- Covers an outdoor cabinet and carries its high-voltage bushing. Datum: the top edge of the walls, at the middle of the front face.
- The walls enclose 800 x 750 mm.
- The closed door's face stands 26 mm in front, its top edge 22.5 mm down; it swings outwards. Rain must fall clear of it.
- A hood on the rear wall starts 13 mm down and falls away at 25 degrees.
- The bushing, 48 mm across, passes 178 mm left and 375 mm back. It stands on a ring of 180 mm and may be pulled sideways by 500 N, 280 mm above the roof.
- Two ribs and a cradle stiffen the roof from below.
- Lifting bosses, 36 mm across, stand 380 mm left and right, 300 and 380 mm back. Each lifts 1350 N, which angles beneath lead into the side walls.
- IP23, -40 to +40 °C, no reliance on paint. 200 a year.

Rain and the bushing's pull shape this roof. It is one 304 sheet, 2 mm thick, so no paint is needed. At 200 a year it is laser cut and folded without tools of its own, and the corners are closed by welding.

The sides overhang the walls by 12 mm and the rear by 15 mm, with rims that hang 16 mm below the walls' top. Water therefore drips off outside the wall joint, and at the rear on to the hood, which the rim clears by about 2 mm.

At the front a rim would drip on the door. Instead a visor, 38 mm long, slopes down at 25 degrees and ends 20 mm in front of the door's face. Its edge stays 6 mm above the door, which can swing freely.

The bushing's hole is 56 mm, 4 mm clear all round. The pull gives 500 N x 0.28 m = 140 N m, too much to leave to flat sheet, so ring, ribs and cradle spread it. How far the roof gives there is still to be tested.

The model, in CadQuery:

```python
"""Roof. Its top is z = 0. Rims at the sides and rear, and a visor that slopes down between the side rims; the corners are closed by welding."""

import math
import cadquery as cq

WIDTH = 800
DEPTH = 750
DECK_T = 2
ROOF_SIDE, ROOF_FRONT, ROOF_REAR, ROOF_RIM = 12, 12, 15, 18
VISOR_L, VISOR_SLOPE, SEAM_GAP = 38, 25, 0.2  # the roof's front sheds rain clear of the door; SEAM_GAP: at welded corners
BUSHING_X, BUSHING_Y = -178, DEPTH / 2
SEAT_HOLE = 56
Z = cq.Vector(0, 0, 1)


def folded(plane, points, t):
    """The section of a sheet t thick along a mid-line; bends have an inside radius of t."""
    corners, radius = [cq.Vector(p) for p in points], 1.5 * t
    first = corners[0] + Z.cross((corners[1] - corners[0]).normalized()) * (t / 2)
    section = plane.moveTo(first.x, first.y)
    for path in (corners, corners[::-1]):  # out along one side, back along the other
        ways = [(b - a).normalized() for a, b in zip(path, path[1:])]
        for corner, a, b in zip(path[1:], ways, ways[1:]):
            setback = radius * math.tan(a.getAngle(b) / 2)
            start = corner - a * setback + Z.cross(a) * (t / 2)
            end = corner + b * setback + Z.cross(b) * (t / 2)
            section = section.lineTo(start.x, start.y).tangentArcPoint((end.x, end.y), relative=False)
        across = Z.cross(ways[-1]) * (t / 2)
        near, far = path[-1] + across, path[-1] - across
        section = section.lineTo(near.x, near.y)
        if path is corners:
            section = section.lineTo(far.x, far.y)
    return section.close()


t, m, side, rear = DECK_T, DECK_T / 2, WIDTH / 2 + ROOF_SIDE, DEPTH + ROOF_REAR
slope = math.radians(VISOR_SLOPE)
brow, down = cq.Vector(-ROOF_FRONT, -m), cq.Vector(-math.cos(slope), -math.sin(slope))
drip = brow + down * VISOR_L

roof = folded(
    cq.Workplane("YZ"), [drip, brow, (rear - m, -m), (rear - m, -ROOF_RIM)], t
).extrude(side - 2 * t, both=True)

rims = folded(
    cq.Workplane("XZ", origin=(0, rear - 2 * t, 0)),
    [(m - side, -ROOF_RIM), (m - side, -m), (side - m, -m), (side - m, -ROOF_RIM)],
    t,
).extrude(rear + ROOF_FRONT - 3 * t)
roof = roof.union(rims)

for flange in ([drip, brow + down * t], [(rear - m, -2 * t), (rear - m, -ROOF_RIM)]):  # out to the side rims
    roof = roof.union(folded(cq.Workplane("YZ"), flange, t).extrude(side - t - SEAM_GAP, both=True))

end = rear - t - SEAM_GAP
shoulder = brow + down * ((m - 2 * t) / down.y)
cheek = [
    (end, -ROOF_RIM),
    (end, -2 * t),
    (shoulder.x, shoulder.y),
    (drip.x, drip.y),
    (drip.x, -ROOF_RIM),
]
for x in (side - t, -side):
    roof = roof.union(cq.Workplane("YZ", origin=(x, 0, 0)).polyline(cheek).close().extrude(t))

result = (
    roof.copyWorkplane(cq.Workplane("XY"))
    .pushPoints([(BUSHING_X, BUSHING_Y)])
    .hole(SEAT_HOLE)
)
```
